In a three-way vacuum valve a 64 mm ball turns 90° between four PTFE seats, one on each side in the plane of the ports, and joins the middle port to one end port or the other through at least 30 mm of clear passage. The seats touch it between circles of 38.4 and 41.6 mm, and the closed port must still be covered 12.5° before the end position, when a signal may already come. From above, a stem's tang 9.9 mm thick and 25 mm long reaches down to 24 mm from the ball's centre, under a collar at 31 mm, and turns the ball with 35 N·m, or 113 N·m if it jams, while the ball stays free to settle on its seats; it works at 1e-5 mbar and -20 to 80 °C without rust, grease or trapped gas, and 3,000 are needed a year.

The seats fix how large the bore can be. A 35 mm L-shaped bore with lips rounded to 1 mm reaches 36.6° from its axis, and the seat's band runs from 36.9° to 40.6°. The lip therefore stays off the PTFE at rest, and the closed port is covered until 90 - 36.6 - 40.6 = 12.8° from the end. A 36 mm bore would give 11.6°, too little.

The ball is investment cast in 304, which brings the L bore with it. The sphere, lips and slot are machined, and the sphere is polished for the seats.

A 10 mm slot runs right across the top, so the ball can slide along the tang. Its floor leaves 6 mm of metal over the bore. In a jam the tang presses on its sides with about 4 x 113,000 / (5 x 25²) = 145 MPa on average and more at its ends, so it may mark the 304, which yields at about 205. A 4 mm hole from slot to bore lets the space round the ball pump out.

The part in build123d (millimetres):

```python
"""Ball."""

from build123d import *

PLAY = 0.1
BALL_R = 32
BALL_BORE = 35
BALL_LIP = 1
BALL_TOP = 30
SLOT_W = 10
SLOT_FLOOR = 23.5
VENT_D = 4
MIDDLE = (Align.CENTER, Align.CENTER)
UP = (*MIDDLE, Align.MIN)
CUT = Mode.SUBTRACT


def ball_passage():
    """The L bore."""
    with BuildPart() as p:
        Cylinder(BALL_BORE / 2, 2 * BALL_R + 4, rotation=(0, 90, 30))
        split(bisect_by=(mitre := Plane((0, 0, 0), z_dir=(1, 1, 0))))
        mirror(about=mitre)
    return p.part


with BuildPart() as p:
    Sphere(BALL_R, rotation=(0, 0, 135))
    split(bisect_by=Plane.XY.offset(BALL_TOP), keep=Keep.BOTTOM)
    add(ball_passage(), mode=CUT)
    fillet([e for e in p.faces().filter_by(GeomType.CYLINDER).edges() if (e @ 0.5).length > BALL_R - PLAY], BALL_LIP)  # spares the seats
    with Locations((0, 0, SLOT_FLOOR)):
        Box(2 * BALL_R, SLOT_W, BALL_R, align=UP, mode=CUT)
        Hole(VENT_D / 2, SLOT_FLOOR)  # pumps out the room round the ball

result = p.part
```
